Raised by a central screw, this part carries a rack vehicle's turntable, passing 3.3 kN down to the screw's 44 mm thrust washer and up to 630 N m of tipping into four guide shafts, whose 20 mm spigots enter from below at ±82.5, ±142.9 mm from the screw's axis. The screw's 22 mm journal passes through and must float 1.5 mm each way; on top sits a slewing ring with eight M8 × 35 screws, 10 mm of them left for thread, on a 170 mm circle from 22.5°, and 6 mm pins at x ±85, with another pin at x −58 for the screw's torque arm. Below hangs a gearmotor at x 140 (50 mm pilot, four M5 on 70 mm at 45°); M5 threads are needed at (±11, −104), (36, 91) and (36, 109), and an M12 × 1 sensor at radius 106, −35°; 150 a year.

Everything here is located from one flat plate, so I laser-cut it from 12 mm S235. Guide bores, pin holes and the gearmotor's pilot are then milled in one set-up. That fixes the gear centres at 140 mm and keeps the guides parallel to their posts.

A disc of 238 mm carries the ring and leaves 7 mm outside the sensor's hole. Four arms, 48 mm wide, run out to the guides and leave 14 mm of steel round each 20 mm bore. A nose 68 mm wide reaches to x 174 for the gearmotor. The inner corners between disc and arms have 12 mm radii.

The ring's screws use 10 of the 12 mm of thread. The middle hole is 25 mm, which gives the journal its float, so the screw takes thrust and not the tipping. Pin holes are 5.97 mm for a press fit. Four 38 mm holes lie round the middle. Zinc plating is masked at the fits.

The model, in build123d:

```python
"""Carriage."""

import math
from build123d import *

CLEAR = {3: 3.4, 4: 4.5, 5: 5.5, 6: 6.6, 8: 9}
GUIDE_CIRCLE, GUIDE_ANGLE = 330, 60
TURN_PILOT = 50
TURN_CIRCLE = 70
MODULE = 2
NOSE_R = 34
JOURNAL_D = 22
JOURNAL_FLOAT = 3
TORQUE_ARM_L = 58
CARRIAGE_T = 12
CARRIAGE_R = 119
ARM_R = 24
SPIGOT_D = 20
FLAG_SCREWS = 22
FLAG_SCREW_Y = 104
SENSOR_D = 12
RING_TEETH = 120
TURN_PINION_TEETH = 20
TURN_CENTRES = MODULE * (RING_TEETH + TURN_PINION_TEETH) / 2
OUTER_CIRCLE, INNER_CIRCLE, ZERO_ANGLE, DOWEL_D, DOWEL_PRESS = 212, 170, -35, 6, 0.03
FLEX_R = 60
FLEX_Y = 100
GRIP = (20, 32, 14)
GRIP_PITCH = 18
GRIP_FOOT = 17
GRIP_FACES = [s * FLEX_R - GRIP[2] / 2 for s in (-1, 1)]


def polar(radius, angle, centre=(0, 0)):
    return centre[0] + radius * math.cos(math.radians(angle)), centre[1] + radius * math.sin(math.radians(angle))


def circle_of(diameter, count, start=0):
    return [polar(diameter / 2, start + k * 360 / count) for k in range(count)]


def corners(length, width, centre=(0, 0)):
    return [(centre[0] + sx * length / 2, centre[1] + sy * width / 2) for sx in (-1, 1) for sy in (-1, 1)]


def mirrored(x, y):
    return corners(2 * x, 2 * y)


GUIDES = mirrored(*polar(GUIDE_CIRCLE / 2, GUIDE_ANGLE))
FLAG_HOLES = [(s * FLAG_SCREWS / 2, -FLAG_SCREW_Y) for s in (-1, 1)]
STAND_HOLES, HANGER_HOLES = ([(x, FLEX_Y + s * GRIP_PITCH / 2) for s in (-1, 1)] for x in (GRIP_FACES[0] + GRIP_FOOT, GRIP_FACES[1] - GRIP_FOOT))
TURN_HOLES = circle_of(TURN_CIRCLE, 4, 45)
INNER_HOLES = circle_of(INNER_CIRCLE, 8, 22.5)
DOWELS = [*circle_of(INNER_CIRCLE, 2), (-TORQUE_ARM_L, 0)]
ZERO_AT = polar(OUTER_CIRCLE / 2, ZERO_ANGLE)


def holes(points, diameter, plane=Plane.XY, depth=None):
    with Locations([plane * Pos(*point) for point in points]):
        Hole(diameter / 2, depth)


with BuildPart() as carriage:
    with BuildSketch() as outline:
        Circle(CARRIAGE_R)
        for x, y in GUIDES:
            SlotCenterPoint((x / 2, y / 2), (x, y), 2 * ARM_R)
        with Locations((TURN_CENTRES - NOSE_R, 0)):
            RectangleRounded(4 * NOSE_R, 2 * NOSE_R, 8)
        fillet([v for v in outline.vertices() if abs(math.hypot(v.X, v.Y) - CARRIAGE_R) < 0.01 and abs(v.Y) > 1], 12)
    extrude(amount=CARRIAGE_T)
    holes(circle_of(96, 4, 45), 38)
    holes(GUIDES, SPIGOT_D)
    holes([(0, 0)], JOURNAL_D + JOURNAL_FLOAT)
    holes([(TURN_CENTRES, 0)], TURN_PILOT)
    holes([(TURN_CENTRES + x, y) for x, y in TURN_HOLES], CLEAR[5])
    holes(INNER_HOLES, 8)
    holes(DOWELS, DOWEL_D - DOWEL_PRESS)
    holes(FLAG_HOLES + HANGER_HOLES, 5)
    holes([ZERO_AT], SENSOR_D)

result = carriage.part
```
